A small range sensor watches the floor ahead of an indoor robot for stairs. Design what holds it under the deck plate.

Datum: the plate's front lower edge, level with the sensor's middle. The sensor's seat has its centre 5 mm ahead of the datum and 79 mm below it, and must face forward and 17 degrees down, or the beam misses a slot in the covers. The sensor has an M18 barrel 22 mm long, a 22 mm head in front, and a nut 21 mm across flats behind; it weighs 14 g. The plate has two M4 threads 23 mm behind the datum, 8 mm either side of the middle.

A bulkhead stands 30 mm behind the datum, its top 23 mm below the plate. A pillar limits the width to 24 mm each side. Loads are only the shocks of driving over sills. 400 a year, all alike.

The seat tilts 17 degrees, so a straight strip carried on up to plate height would arrive about 29 mm ahead of the datum, with nothing to screw to. The strip therefore runs up along the seat's tilt, bends back at a knee and ends in a flat flange under the plate.

It is one strip of 5052-H32 sheet, 2 mm thick and 30 mm wide. The nut is 24 mm over its corners, which leaves 3 mm each side. An 18.2 mm hole takes the barrel, and two 4.5 mm holes take the M4 screws. The bends have a 2 mm inside radius, which this alloy takes without cracking.

Laser cutting and two bends need no tool of their own. The piece is symmetrical, so one part serves both sides of the robot. Tumbling takes off the sharp edges; inside the covers it needs no coat.

The part in FreeCAD (millimetres):

```python
"""Floor bracket. The brief's datum lies at (0, -145, 235); -Y is forward and +Z is up."""

import FreeCAD as App
import Part
from FreeCAD import Vector

FORMED_WALL = 3
DECK = 246


def pair(x, y):
    return [(-x, y), (x, y)]


DECK_PLATE_T = 8
DECK_PLATE_TOP = DECK - FORMED_WALL
DECK_PLATE_Z = DECK_PLATE_TOP - DECK_PLATE_T
BRACKET_T = 2
FLOOR_SENSOR_DIP = 17
FLOOR_BRACKET_W = 30
FLOOR_BRACKET_SCREWS = pair(8, -122)
FLOOR_SEAT = App.Placement(Vector(0, -150, 156), App.Rotation(Vector(1, 0, 0), 90 + FLOOR_SENSOR_DIP))  # through the slot in the covers the sensor sees the floor from 325 to 500 ahead of the robot's front
SENSOR_D = 18


def drill(part, plane, points, d, depth):
    """The part with holes down from the plane."""
    down = plane.Rotation.multVec(Vector(0, 0, -1))
    holes = [Part.makeCylinder(d / 2, depth, plane.multVec(Vector(x, y, 0)), down) for x, y in points]
    return part.cut(holes)


def folded(path, thickness, width):
    """Sheet of this width, bent along a (y, z) path that runs in its middle and turns clockwise seen from +X."""
    points = [Vector(-width / 2, y, z) for y, z in path]
    normals = [Vector(1, 0, 0).cross((b - a).normalize()) for a, b in zip(points, points[1:])]
    mitres = [(m + n) * (1 / (1 + m.dot(n))) for m, n in zip(normals[:1] + normals, normals + normals[-1:])]
    outer = [p + m * (thickness / 2) for p, m in zip(points, mitres)]
    inner = [p - m * (thickness / 2) for p, m in zip(points, mitres)]
    outline = Part.makePolygon(outer + inner[::-1] + outer[:1])
    sheet = Part.Face(outline).extrude(Vector(width, 0, 0))
    for side, radius in ((inner, thickness), (outer, 2 * thickness)):
        bends = [p + Vector(width / 2, 0, 0) for p in side[1:-1]]
        edges = [e for e in sheet.Edges if any(e.CenterOfMass.distanceToPoint(b) < 0.001 for b in bends)]
        sheet = sheet.makeFillet(radius, edges)
    return sheet


def level(z):
    return App.Placement(Vector(0, 0, z), App.Rotation())


t = BRACKET_T
tip, knee = (FLOOR_SEAT.multVec(Vector(0, v, -t / 2)) for v in (-FLOOR_BRACKET_W / 2, FLOOR_BRACKET_W))
y, z = FLOOR_BRACKET_SCREWS[0][1], DECK_PLATE_Z - t / 2
bracket = folded([(tip.y, tip.z), (knee.y, knee.z), (y - 16, z), (y + 10, z)], t, FLOOR_BRACKET_W)
bracket = drill(bracket, level(DECK_PLATE_Z), FLOOR_BRACKET_SCREWS, 4.5, t)
bracket = drill(bracket, FLOOR_SEAT, [(0, 0)], SENSOR_D + 0.2, t)

result = bracket
Part.show(result)
```
